Inside a steering servo, this part holds the motor below and the gears above. Sizes in mm; z = 0 is the case's upper face, x from its centre.

- Case 59.1 x 29, mouth 55.7 x 25.6, corner posts 6.1. The top cover seats at z 2.5, cavity 55.9 x 25.8. Both joints take a 0.8 x 1 seal cord. Screws: 2.5, at ±25.95, ±10.9.
- x -13.8: motor face z -2.1, pilot 6.35 x 1.5, M2.5 screws at y ±8.5, spare 2.5 hole at +6, -4 from its axis. Pinion 5.5 across, up to z 2.9. Above it a bush, face z 6.9, inside a turning hat of 10 bore.
- x -0.8: bush, face z 1.2; wheel 22.1 across, z 1.2 to 2.4, meshing with that pinion.
- Bushes: shank 4.54 x 2, flange 0.4.
- x 15.3: bearing 7 x 14 x 5, top z -0.2, 370 N; potentiometer face z -7, pilot 6, tapping screws 2.2 x 6.5 through 1.2 ears at +2.5, ±9.2.
- Stop a 3 mm peg, radius 8.1, tip z 0.3, at ±100° against 430 N.
- 20,000 yearly.

One piece has to hold three axes in line, so all its seats are moulded to size in glass-filled nylon. The mould parts at the face on the case, and its upper half forms the spigot and the bush and bearing seats together.

A dome 9.4 mm across carries the upper bush and fits inside the 10 mm hat. It is open toward the wheel, so that the pinion can reach it. The bearing's housing has a 2 mm wall, and its seat is 0.08 mm tight, to stay tight when nylon swells. The shoulder touches the outer ring only.

Two hollowed lugs catch the peg. They lean on the side walls and meet it over about 4 mm of its length. The bearing's way in leaves them 2.35 mm of its width: 430 / (2.35 x 4) = 46 MPa. A pip enters the motor's spare hole, so its polarity cannot be reversed. A spigot 1.8 mm high centres the top cover, and each face has a seal groove 0.74 mm deep.

The model, in CadQuery:

```python
"""Gear deck. Only its rim shows. The origin lies on the face that seats on the middle case; all seats are moulded to size."""

import math
import cadquery as cq

LENGTH = 59.1
WIDTH = 29
CORNER_R = 1.2
CASE_Z = 4
DECK_Z = 33.5  # the origin's height; this and the other heights here count from the servo's underside
COVER_Z = 36
DRAFT, ROOT_R = 0.75, 0.5  # of the mouldings
FIT, LIP_PLAY = 0.05, 0.1  # play a side: pilots; moulded lips
SCREW_INSET = 3.6
SCREW_HOLE = 2.7
SCREWS = [(i * (LENGTH / 2 - SCREW_INSET), j * (WIDTH / 2 - SCREW_INSET)) for i in (-1, 1) for j in (-1, 1)]
POST = 6.1  # corner posts, from the outer faces
SEAL_INSET = 1.3
GROOVE_W = 1
GROOVE_DEPTH = 0.74
SEAL_R = 1.5
TRAY_INSET = 3.15
DECK_POST = 7.25
CASE_WALL = 1.7
MESH_1, MESH_4 = (0.4, 11, 54), (0.7, 12, 34)
SHIFT = 0.4  # pinions +, wheels -
OUT_X = 15.3
MID_X = OUT_X - MESH_4[0] * (MESH_4[1] + MESH_4[2]) / 2
END_X = MID_X - MESH_1[0] * (MESH_1[1] + MESH_1[2]) / 2
TRAVEL = 90
OVERTRAVEL = 10
BEARING_PRESS = 0.08
EDGE, CHAMFER = 0.15, 0.3  # broken edge; lead-in
GEAR_GAP = 0.4
FIRST_Z = 34.7
FIRST_WHEEL_T = 1.2
FIRST_WHEEL_TIP = MESH_1[0] * (MESH_1[2] / 2 + 1 - SHIFT)
SECOND_Z = FIRST_Z + FIRST_WHEEL_T + GEAR_GAP
HAT_H = 6.4
HAT_TOP = 2.3
SECOND_PINION_Z = SECOND_Z + HAT_H - HAT_TOP
BUSH_D = 4.5
BUSH_L = 2.4
BUSH_FLANGE_T = 0.4
BUSH_BOSS_D = 7.5
BUSH_SEAT_DEPTH = BUSH_L - BUSH_FLANGE_T
FLOOR_Z, FLOOR_T, DECK_LIP = 31.4, 1.9, 1.8
FLOOR_TOP = FLOOR_Z + FLOOR_T
DOME_D, DOME_CEILING, DOME_ROOF, DOME_WINDOW = 9.4, 36.8, 38.2, 1.7
FIRST_SLIDE = 2  # the first gear goes down this far off its axis, and slides in under the dome
HOUSING_WALL, LUG_X = 2, 5.5
MOTOR_BOSS_D = 6.35
MOTOR_HOLES = 17
MOTOR_KEY, MOTOR_KEY_D, MOTOR_KEY_H = (6, -4), 2.2, 1.2  # a pip in the can's third hole sets the motor's polarity
POT_TOP = 26.5
POT_BUSH_D = 6
POT_EARS = [(2.5, side * 9.2) for side in (-1, 1)]  # off the axis, so that it fits one way round
POT_PILOT = 1.8
POT_PILOT_DEPTH = 5.9
POT_BOSS_D = 4.6
LOWER_BEARING = (7, 14, 5)
RING_RELIEF = 0.2
PEG_D = 3
PEG_R = 8.1


def polar(r, angle, x=0):
    return (x + r * math.cos(math.radians(angle)), r * math.sin(math.radians(angle)))


def outline(inset=0, r=CORNER_R):
    return cq.Sketch().rect(LENGTH - 2 * inset, WIDTH - 2 * inset).vertices().fillet(r).reset()


def room(inset, post, r=1.6, post_r=2.2):
    """The plan inside a wall, with a post left in each corner."""
    x, y = LENGTH / 2 - post + 0.01, WIDTH / 2 - post + 0.01
    inner = cq.selectors.BoxSelector((-x, -y, -1), (x, y, 1))
    return (
        cq.Sketch()
        .rect(LENGTH - 2 * inset, WIDTH - 2 * post)
        .rect(LENGTH - 2 * post, WIDTH - 2 * inset)
        .clean()
        .vertices(cq.selectors.InverseSelector(inner))
        .fillet(r)
        .reset()
        .vertices(inner)
        .fillet(post_r)
        .reset()
    )


def seal_groove(z):
    inside = (
        cq.Workplane(origin=(0, 0, z))
        .placeSketch(outline(SEAL_INSET + GROOVE_W / 2, SEAL_R - GROOVE_W / 2))
        .extrude(GROOVE_DEPTH)
    )
    return (
        cq.Workplane(origin=(0, 0, z))
        .placeSketch(outline(SEAL_INSET - GROOVE_W / 2, SEAL_R + GROOVE_W / 2))
        .extrude(GROOVE_DEPTH)
        .cut(inside)
    )


def turned(points, x, z):
    """A half section in radius and depth below z, revolved about the upright axis at x."""
    return (
        cq.Workplane("XZ", origin=(x, 0, z))
        .polyline([(r, -depth) for r, depth in points])
        .close()
        .revolve(360, (0, 0, 0), (0, 1, 0))
    )


def tray(floor, post):
    """The room inside the deck."""
    return (
        cq.Workplane(origin=(0, 0, floor))
        .placeSketch(room(TRAY_INSET, post, r=0.8, post_r=3.2))
        .extrude(CASE_Z + DECK_LIP, taper=-DRAFT)
        .faces("<Z")
        .edges()
        .fillet(ROOT_R)
    )


def dome_window():
    """The dome's open side."""
    return cq.Workplane(origin=(END_X + DOME_WINDOW, 0, 0)).box(20, 20, 20, centered=(False, True, True))


def dome_room():
    """The motor's pilot and the room over its pinion, in the deck's coordinates; wider on the open side, to form the boss's underside."""
    base, height = cq.Vector(END_X, 0, FLOOR_Z - DECK_Z), DOME_CEILING - FLOOR_Z
    wide = cq.Solid.makeCone(BUSH_BOSS_D / 2 + 3 * FIT, BUSH_BOSS_D / 2 + FIT, height, base)
    pilot = cq.Solid.makeCone(MOTOR_BOSS_D / 2 + 1.5 * FIT, MOTOR_BOSS_D / 2 - FIT / 2, height, base)
    return cq.Workplane(obj=wide).intersect(dome_window()).union(cq.Workplane(obj=pilot))


def ring_wall(bore, outside):
    """Of a ball bearing's rings."""
    return (outside - bore) / 7


def bearing_seat(bore, outside, depth):
    """Half section of a moulded seat, from its mouth at 0: a lead-in, the press, a shoulder for the outer ring only."""
    r, shoulder = (outside - BEARING_PRESS) / 2, outside / 2 - ring_wall(bore, outside)
    return [(0, 0), (r + CHAMFER, 0), (r, CHAMFER), (r, depth), (shoulder, depth), (shoulder - RING_RELIEF, depth + RING_RELIEF)]


def bush_seat(depth):
    """Half section of a bush's seat, from its mouth at 0."""
    r = BUSH_D / 2
    return [(0, 0), (r + EDGE, 0), (r, EDGE), (r, depth), (0, depth)]


def stop_lug():
    """It cradles the stop peg and leans on the side wall, clear of the bearing's and the first wheel's way in."""
    angle = TRAVEL + OVERTRAVEL
    peg = cq.Location(cq.Vector(*polar(PEG_R, angle, OUT_X), 0), cq.Vector(0, 0, 1), angle)
    peg = peg * cq.Location(cq.Vector(0, -LIP_PLAY, 0))
    length, width = OUT_X - LUG_X, WIDTH / 2 - TRAY_INSET + 0.5 - PEG_R + PEG_D
    return (
        cq.Sketch()
        .push([(LUG_X + length / 2, PEG_R - PEG_D + width / 2)])
        .rect(length, width)
        .reset()
        .push([peg])
        .circle(PEG_D / 2 + LIP_PLAY, mode="s")
        .reset()
        .push([peg * cq.Location(cq.Vector(0, -PEG_D, 0))])
        .rect(4 * PEG_D, 2 * PEG_D, mode="s")
        .reset()
        .push([(OUT_X, 0)])
        .circle(LOWER_BEARING[1] / 2 + CHAMFER + FIT, mode="s")
        .reset()
        .push([(MID_X + FIRST_SLIDE, 0)])
        .circle(FIRST_WHEEL_TIP + EDGE, mode="s")
        .reset()
        .clean()
    )


under, floor, rim, pot_seat = FLOOR_Z - DECK_Z, FLOOR_TOP - DECK_Z, COVER_Z - DECK_Z, POT_TOP - DECK_Z
mid_boss, end_boss = FIRST_Z - BUSH_FLANGE_T - DECK_Z, SECOND_PINION_Z - BUSH_FLANGE_T - DECK_Z

# carries the second gear's lower bush over the motor pinion; open toward the first wheel
dome = (
    cq.Workplane(origin=(END_X, 0, floor))
    .circle(DOME_D / 2)
    .extrude(DOME_ROOF - FLOOR_TOP, taper=1)
    .cut(dome_window())
    .union(
        cq.Workplane(origin=(END_X, 0, DOME_CEILING - DECK_Z))
        .circle(BUSH_BOSS_D / 2)
        .extrude(end_boss - DOME_CEILING + DECK_Z, taper=DRAFT)
    )
)

# a fitted spigot: the cover's four drafted posts wedge on it
spigot = (
    cq.Workplane()
    .placeSketch(room(SEAL_INSET + GROOVE_W / 2, POST))
    .extrude(rim + DECK_LIP)
    .faces(">Z")
    .edges()
    .chamfer(CHAMFER)
)
lower_spigot = (
    cq.Workplane()
    .placeSketch(room(CASE_WALL + LIP_PLAY, POST + LIP_PLAY))
    .extrude(under)
    .faces("<Z")
    .edges()
    .chamfer(CHAMFER)
)
deck = (
    cq.Workplane()
    .placeSketch(outline())
    .extrude(rim, taper=DRAFT)
    .union(spigot)
    .union(lower_spigot)
    .cut(tray(floor, DECK_POST))
)
for z in (0, rim - GROOVE_DEPTH):
    deck = deck.cut(seal_groove(z))

boss = cq.Workplane(origin=(MID_X, 0, floor)).circle(BUSH_BOSS_D / 2).extrude(mid_boss - floor)
lug = cq.Workplane(origin=(0, 0, floor)).placeSketch(stop_lug()).extrude(rim + DECK_LIP - floor, taper=DRAFT)
deck = deck.union(dome).union(boss).union(lug).union(lug.mirror("XZ"))

housing = (
    cq.Workplane(origin=(OUT_X, 0, pot_seat))
    .circle(LOWER_BEARING[1] / 2 + HOUSING_WALL)
    .extrude(under - pot_seat, taper=-DRAFT)
    .pushPoints(POT_EARS)
    .circle(POT_BOSS_D / 2)
    .extrude(under - pot_seat, taper=-DRAFT)
)
pot_pilots = (
    cq.Workplane(origin=(OUT_X, 0, pot_seat))
    .pushPoints(POT_EARS)
    .circle(POT_PILOT / 2)
    .extrude(POT_PILOT_DEPTH)
)
motor_key = cq.Solid.makeCone(
    MOTOR_KEY_D / 2,
    MOTOR_KEY_D / 2 - MOTOR_KEY_H * math.tan(math.radians(5)),
    MOTOR_KEY_H,
    cq.Vector(END_X + MOTOR_KEY[0], MOTOR_KEY[1], under),
    cq.Vector(0, 0, -1),
)
deck = deck.union(housing).cut(pot_pilots).union(cq.Workplane(obj=motor_key))

deck = deck.cut(dome_room())
for x, z in ((END_X, end_boss), (MID_X, mid_boss)):
    deck = deck.cut(turned(bush_seat(BUSH_SEAT_DEPTH), x, z))
seat = bearing_seat(*LOWER_BEARING)
pilot = [(POT_BUSH_D / 2 + FIT, seat[-1][1]), (POT_BUSH_D / 2 + FIT, floor - pot_seat), (0, floor - pot_seat)]
deck = deck.cut(turned(seat + pilot, OUT_X, floor))

screw_holes = (
    cq.Workplane()
    .pushPoints([*SCREWS, (END_X, -MOTOR_HOLES / 2), (END_X, MOTOR_HOLES / 2)])
    .circle(SCREW_HOLE / 2)
    .extrude(20, both=True)
)
result = deck.cut(screw_holes)
```
